Each end of a servo motor's rotor needs a closing plate that keeps the magnets from creeping out and gives places for balancing putty.

Take the stack's end face as datum. The sheets are 68 mm across. The magnets sit on them between 34 and 37.6 mm radius and stop 0.5 mm short of the datum. A glass wrap of 76 mm covers them along the stack. The plate presses onto a 32.05 mm shaft seat, of which 3 mm is free beyond the stack, up to a locating collar at one end and a chamfer at the other. The winding's resin surrounds it with a bore of 77.4 mm.

An 8 x 7 x 90 mm key in the seat drives the stack, and stops 5 mm short of the stack's ends. It stands 3 mm proud of the seat, in one of three like notches spread round the sheets' bore; the other two stay empty, so the key's proud part is unbalanced. It goes in after the plate at the collar.

The rotor turns at up to 3,000 rpm. The plate must not draw flux from the magnets' ends. Two a motor, 20,000 a year.

Steel that carries flux would short the magnets at their ends, so the plate is 304 stainless. At 3 mm it fills the free seat, so the collar locates the stack through it.

The outside is 75 mm. That covers the magnets almost to their crowns and leaves 1.2 mm of air to the resin. Twelve holes take the putty; at 30° apart, a correction at any angle can be shared by two neighbours. Seven of them are 4.5 mm wide, on a 29 mm radius.

Twelve of that size would hold far too little. The key's proud part is 17.5 g at 17.4 mm radius, about 300 g mm; a hole takes 0.1 g of putty at 2 g/cm³, so six filled on one side correct only 11 g mm a plate. So the hole over the key and the next two on each side are 9.9 mm wide, on a 28 mm radius. The 4.6 mm of steel left between them can still be blanked in 3 mm sheet. That takes 150 g mm of steel off the key's side of each plate, so the two together make up for the key; each must be pressed on with these holes in line with the key's groove. Opposite the key, the seven small holes correct only 10 g mm a plate. Whether the putty covers the scatter that remains is to be tried on the first rotors.

Plate and holes are blanked at one stroke. A sheared bore is too rough for a press fit, so the 32 mm bore is turned afterwards, with a 0.5 mm lead-in for the shaft.

CAD program (build123d, mm):

```python
"""Balance plate. At the collar's end z = 0 lies on the stack; at the other end the face with the lead-in does, since both plates are pressed on from there."""

import math
from build123d import *

def polar(radius, angle):
    return radius * math.cos(math.radians(angle)), radius * math.sin(math.radians(angle))


def circle_of(radius, angles):
    return [polar(radius, angle) for angle in angles]


ROTOR_SEAT = 32
BALANCE_D, BALANCE_T, BALANCE_HOLE_D, BALANCE_HOLES = 75, 3, 4.5, circle_of(29, range(180, 361, 30))
KEY_SIDE_HOLE_D, KEY_SIDE_HOLES = 9.9, circle_of(28, range(30, 151, 30))  # the rotor key lies toward +Y; these offset its proud part


def half_section(*points):
    """A sketch to revolve about Z, through (radius, height) corners; a third number rounds that corner."""
    with BuildSketch(Plane.XZ) as section:
        Polygon(*[point[:2] for point in points], align=None)
        for point in points:
            if point[2:] and point[2]:
                fillet(section.vertices().sort_by_distance((*point[:2], 0))[0], point[2])
    return section.sketch


BALANCE_BORE = ROTOR_SEAT
BALANCE_LEAD_IN = [(BALANCE_BORE / 2 + 0.5, BALANCE_T), (BALANCE_BORE / 2, BALANCE_T - 0.5)]

with BuildPart() as plate:  # balancing putty goes into the ring of holes
    revolve(half_section((BALANCE_BORE / 2, 0), (BALANCE_D / 2, 0), (BALANCE_D / 2, BALANCE_T), *BALANCE_LEAD_IN), Axis.Z)
    with Locations(*BALANCE_HOLES):
        Hole(BALANCE_HOLE_D / 2)
    with Locations(*KEY_SIDE_HOLES):
        Hole(KEY_SIDE_HOLE_D / 2)

result = plate.part
```
